- Two of these sandwich the root of each soft finger in a robot gripper and tie it to the linkage.
- Datum: the crank pin; x backwards, y outwards from the other finger, in mm.
- M3 screws clamp this part at the follower's pin (7.5, 21) and, on the upper one of each pair, at the crank pin (0, 0).
- Two more M3 screws hold the finger: (-12.5, 13.1) and (-10.6, 1.6).
- The finger's root is 16 high and fills the space between the two.
- Fully shut, the crank pin comes within 4.35 of the gripper's middle line, where the opposite finger's holder arrives as well.
- Worst load, on the upper one: 660 N from the crank pin, inwards and somewhat backwards, with the servo stalled and the fingertip blocked fully open.
- Handled by pupils.
- 4,000 a year.

Four screws in one plane make this a flat plate: 2 mm 5052-H32 aluminium, laser-cut, tumbled and anodised. The pins turn on sleeves elsewhere, so these holes only clamp, and 3.2 mm straight from the laser will do.

The inner edge is the tight one. It lies 3.92 mm inside the crank pin, which leaves 0.43 mm to the middle line when shut, and still puts metal under the whole screw head.

The outline is a four-sided plate with rounded corners that spans all four screws. A window is cut in the middle. The metal beside it is about 10 mm deep on the inner side and 7 mm on the outer. The crank pin's 660 N presses towards the inner edge, where 2.3 mm is left beside the hole. That gives 660 / (2 × 2.3 × 2) = 72 MPa of shear, and this sheet yields in shear at about 110 MPa.

The plate is the same on both faces, so one part serves above and below, left and right.

The part in build123d (millimetres):

```python
"""Finger holder."""

from build123d import *

SHEET = 2
CLOSE_HOLE = 3.2
LINK_OFF = (7.5, 21)  # follower's pins from the crank's
TOE_IN = 2  # about the pad's middle, so that the tips meet first
FINGER_IN = -4
FINGER_BOLTS = [(-11.8, 12), (-10.3, 0.5)]
PAD_START = -18
PAD_TIP = -67.5
PAD_T = 2.2
HOLDER_EDGE = [(4, -4), (13.5, 26.5), (-18, 16.5), (-15.5, -3.5)]
HOLDER_WINDOW = [(-5.5, 7), (2, 5.5), (4.5, 16), (-5.5, 13.5)]
HOLDER_R, HOLDER_EYE_R = 2.5, 4
PAD_MIDDLE = Pos((PAD_START + PAD_TIP) / 2, FINGER_IN - PAD_T)
TOED = PAD_MIDDLE * Rot(0, 0, TOE_IN) * PAD_MIDDLE.inverse()  # a finger between its holders
HOLDER_BOLTS = [tuple((TOED * Pos(*spot)).position)[:2] for spot in FINGER_BOLTS]


def holes(places, d):
    """Round holes in the sketch that is being drawn."""
    with Locations(*places):
        Circle(d / 2, mode=Mode.SUBTRACT)


with BuildPart() as holder:
    with BuildSketch() as plan:
        Polygon(*HOLDER_EDGE, align=None)
        fillet(plan.vertices().sort_by(Axis.X)[:2], HOLDER_R)
        fillet([v for v in plan.vertices() if (v.X, v.Y) in HOLDER_EDGE[:2]], HOLDER_EYE_R)
        with BuildSketch(mode=Mode.SUBTRACT) as window:
            Polygon(*HOLDER_WINDOW, align=None)
            fillet(window.vertices(), HOLDER_R / 2)
        holes([(0, 0), LINK_OFF] + HOLDER_BOLTS, CLOSE_HOLE)
    extrude(amount=SHEET)

result = holder.part
```
